We need the piece that holds the foot of a pallet truck's lift cylinder; two of them flank the foot.

Take the foot pin's axis as datum. The pin is 20 mm, lies across the truck, and is lightly pressed in on one side. The cylinder's foot is 65 mm wide and swings slightly on it. A 15 mm steel wall stands upright with its near face 35 mm behind the axis. It runs from 316 mm below the pin to 406 mm above, and has a slot 66 mm wide that starts 36 mm below the pin and is open at the top.

The cylinder pushes down with 24.5 kN at the rated load and 37.3 kN in a floor shock, shared by the two pieces. Dry halls; 600 a year.

Half the shock is 18.7 kN, straight down, 35 mm off the wall. That is a couple of 653 Nm at the weld.

A short lug with a 50 mm foot would see 131 MPa in bending there. So I run the foot 241 mm up the wall beside the slot, where the same couple gives under 6 MPa and the slot's weakened edge gains a stiffener. Above the pin the plate tapers, since little load is left there.

12 mm plate in S355 puts 78 MPa on the pin hole. About 15 mm of steel stays under the hole, so it shears at only some 53 MPa.

The outline is flat, so it is laser-cut and welded on. The two pieces stand 66 mm apart and leave 0.5 mm on each side of the foot. Welding pulls them, so the 20 mm holes are reamed in line on the finished frame. The model shows them finished: the laser has to cut them at 19 mm, or the reamer finds no steel to take.

The model, in build123d:

```python
"""Cylinder rib."""

import math
from build123d import *

PLATE_T = 12
WALL_T = 15
FRAME_REAR = 193
BULKHEAD_X = FRAME_REAR - WALL_T
PIVOT_X = 143  # the foot pin's axis
PIN_D = 20


def track(points, closed=False):
    """Lines and arcs through corners (x, y) or (x, y, radius)."""
    spots, count, turns = [Vector(*p[:2]) for p in points], len(points), []
    for k, corner in enumerate(spots):
        if len(points[k]) < 3 or not points[k][2]:
            turns.append([corner])
            continue
        back, on = (spots[k - 1] - corner).normalized(), (spots[(k + 1) % count] - corner).normalized()
        half, radius = math.radians(back.get_angle(on)) / 2, points[k][2]
        turns.append([corner + back * (radius / math.tan(half)), corner + (back + on).normalized() * (radius / math.sin(half) - radius), corner + on * (radius / math.tan(half))])
    return linked(turns, closed)


def linked(turns, closed):
    edges = []
    for k, turn in enumerate(turns):
        if len(turn) == 3:
            edges.append(Edge.make_three_point_arc(*turn))
        if (closed or k + 1 < len(turns)) and (turns[(k + 1) % len(turns)][0] - turn[-1]).length > 1e-6:
            edges.append(Edge.make_line(turn[-1], turns[(k + 1) % len(turns)][0]))
    return Wire(edges)


def outline(points):
    """The face inside corners (x, y) or (x, y, radius)."""
    face = Face(track(points, closed=True))
    return face if face.normal_at().Z > 0 else -face


def holes(points, diameter):
    """Holes in the sketch that is being drawn."""
    with Locations(*points):
        Circle(diameter / 2, mode=Mode.SUBTRACT)


foot = BULKHEAD_X - PIVOT_X
with BuildPart() as rib:
    with BuildSketch(Plane.XZ):
        add(outline([(-25, -24, 23), (foot, -26), (foot, 215), (foot - 12, 215), (-25, 60, 60)]))
        holes([(0, 0)], PIN_D)
    extrude(amount=PLATE_T / 2, both=True)

result = rib.part
```
